Lower half of a freezer box. It holds 81 sample tubes, 9 x 9, and carries the lid. Heights are from the bench.

- Tubes: bodies 11.6 mm across at the foot and 12.4 mm under the cap, caps 13.4 mm across, 48.5 mm high. They stand on feet 3.6 to 5.3 mm from their axis.
- Other vials: plain, 12.4 mm across, 49 mm high, in any place.
- At least 10 mm of each tube stands free above the base.
- A scanner below reads a 5.5 mm disc under each tube.
- Lid: skirt edge at 27.5 mm, 133 mm square outside and 130 mm inside, narrowing 1° upward. Inside corners are R4 in front and 5 mm chamfers at the back. Ceiling at 51.5 mm. It must seat one way only.
- Bay: 135 mm square.
- Stacking: 25 N on the lid's edge. The base stands on another lid, flat over 128 mm.
- -196 °C; 121 °C steam when empty; ethanol.
- 20,000 a year.

The base must space 81 tubes within 133 mm, show their codes and key the lid. PC stands both the cold and the autoclave. Injection moulding forms all the cells in one shot.

- **Cells:** 14.2 mm pitch, 13.2 mm wide at the mouth and 12.7 at the floor, so a 12.4 mm vial drops in. The floor is flat, so any foot wider than the window stands at any angle. Round divider tops lead tubes in.
- **Windows:** 8 mm, so the disc stays in view when a tube shifts. The feet still reach past their edge.
- **Ledge and rim:** the skirt rests on a ledge at 27.5 mm. The rim ends at 35 mm, 0.2 mm clear of the skirt, and leaves about 15 mm of tube free. Only its back chamfers have an outer lead-in; a lid turned wrongly lands on a plain round corner.
- **Underside:** set back 0.3 mm inside a standing rim 3.5 mm wide, which reaches 2 mm onto the flat of a lid below.

The model, in CadQuery:

```python
"""Base."""

from math import radians, sqrt, tan
import cadquery as cq

BOX_W = 133
CORNER_R = 6.5  # the two front corners
KEY = 5.5  # chamfer of the two back corners, which keys the lid
KEY_R = 3  # blends at the ends of that chamfer
LEDGE_Z = 27.5
RIM_Z = 35
ROOM_W, ROOM_R, ROOM_KEY = 127, 4, 4  # inside the rim
BASE_DRAFT = 2.5
DRAFT = 1
CORE_DRAFT = 0.5
LEAD_IN, LEAD_ANGLE = 0.5, 30  # inside the rim; the angle also on its two outer chamfers
FLOOR_Z = 1.5
FOOT_H, FOOT_W, FOOT_DRAFT = 0.3, 3.5, 10  # standing rim under the floor, which reaches the flat of a lid below
ROWS = 9
PITCH = 14.2
DIVIDER_Z = 30.5
CELL_W = PITCH - 1  # dividers 1 thick under their round tops
CELL_R, CELL_FLOOR_R = 1, 0.4
CELL_MOUTH_R = 0.6  # rounds each divider right over, a lead-in of 0.5 a side
WINDOW_D, WINDOW_TOP_D = 8, 8.4  # for reading the code and draining
LID_WALL = 1.5
FIT_R, FIT_KEY = 4, 5  # corners where lid and rim meet; turned wrongly, a chamfer overlaps a round corner by 0.6 beyond all play and lead-in
LID_PLAY = 0.2  # a side, on the rim
LID_LEAD = 0.3  # lead-in of the lid on the rim; the faces that meet when it is turned wrongly have none
FIT_W = BOX_W - 2 * LID_WALL
CELLS = [((col - ROWS // 2) * PITCH, (ROWS // 2 - row) * PITCH) for row in range(ROWS) for col in range(ROWS)]
ON_FLOOR = (True, True, False)


def outline(width=BOX_W, corner_r=CORNER_R, key=KEY, inset=0):
    """A plan of the box: round corners in front, keying chamfers at the back."""
    half = width / 2 - inset
    flat = half - key + (2 - sqrt(2)) * inset  # the chamfer moves in by the inset too
    points = [(-half, -half), (half, -half), (half, flat), (flat, half), (-flat, half), (-half, flat)]
    plan = cq.Face.makeFromWires(cq.Wire.makePolygon([cq.Vector(x, y, 0) for x, y in points], close=True))
    plan = plan.fillet2D(corner_r - inset, [v for v in plan.Vertices() if v.Center().y < 0])
    plan = plan.fillet2D(KEY_R - inset, [v for v in plan.Vertices() if v.Center().y > 0])
    return cq.Sketch().face(plan.outerWire())


def draw_down(sketch, z, depth, draft):
    """A plug that hangs from height z and narrows downward."""
    return cq.Workplane("XY").placeSketch(sketch).extrude(depth, taper=draft).mirror("XY", (0, 0, z / 2))


def cell_room():
    """The room of one place: its share of the open top, round mouth, drafted walls, and the window."""
    plan = cq.Sketch().rect(CELL_W, CELL_W).vertices().fillet(CELL_R).reset()
    mouth = cq.selectors.BoxSelector(
        (-PITCH / 2, -PITCH / 2, DIVIDER_Z - 0.1), (PITCH / 2, PITCH / 2, DIVIDER_Z + 0.1)
    )
    open_top = cq.Workplane("XY", origin=(0, 0, DIVIDER_Z)).box(
        2 * PITCH, 2 * PITCH, RIM_Z - DIVIDER_Z, centered=ON_FLOOR
    )
    return (
        draw_down(plan, DIVIDER_Z, DIVIDER_Z - FLOOR_Z, CORE_DRAFT)
        .faces("<Z")
        .edges()
        .fillet(CELL_FLOOR_R)
        .union(open_top)
        .edges(mouth)
        .fillet(CELL_MOUTH_R)
        .intersect(cq.Workplane("XY").box(PITCH, PITCH, RIM_Z, centered=ON_FLOOR))
        .union(cq.Workplane(obj=cq.Solid.makeCone(WINDOW_D / 2, WINDOW_TOP_D / 2, 2 * FLOOR_Z)))
    )


cell, inside = cell_room(), draw_down(outline(ROOM_W, ROOM_R, ROOM_KEY), RIM_Z, RIM_Z, CORE_DRAFT)
key_at = (FIT_W - FIT_KEY) / sqrt(2) - LID_PLAY - (RIM_Z - LEDGE_Z) * tan(radians(DRAFT))
base = draw_down(outline(), LEDGE_Z, LEDGE_Z, BASE_DRAFT)

# Rim that guides the lid, with a lead-in on its two chamfers
rim = (
    cq.Workplane("XY", origin=(0, 0, LEDGE_Z))
    .placeSketch(outline(FIT_W, FIT_R, FIT_KEY, LID_PLAY))
    .extrude(RIM_Z - LEDGE_Z, taper=DRAFT)
)
base = base.union(rim)
lead = (
    cq.Workplane("XY")
    .box(KEY, 2 * KEY, KEY, centered=(False, True, True))
    .rotate((0, 0, 0), (0, 1, 0), -LEAD_ANGLE)
    .translate((key_at - LID_LEAD, 0, RIM_Z))
)
for angle in (45, 135):
    base = base.cut(lead.rotate((0, 0, 0), (0, 0, 1), angle))

# Underside, set back inside the standing rim
underside = (
    cq.Workplane("XY")
    .placeSketch(outline(BOX_W - 2 * (LEDGE_Z * tan(radians(BASE_DRAFT)) + FOOT_W), ROOM_R, ROOM_KEY))
    .extrude(FOOT_H, taper=FOOT_DRAFT)
)
base = base.cut(underside)

# The cells, of which the outer ones end at the wall, and the lead-in inside the rim
rooms = [cell.val().moved(cq.Location((x, y, 0))).intersect(inside.val()) for x, y in CELLS]
base = base.cut(cq.Workplane("XY").newObject(rooms))
base = base.cut(draw_down(outline(ROOM_W, ROOM_R, ROOM_KEY, -LEAD_IN), RIM_Z, 2 * LEAD_IN, LEAD_ANGLE))

result = base
```
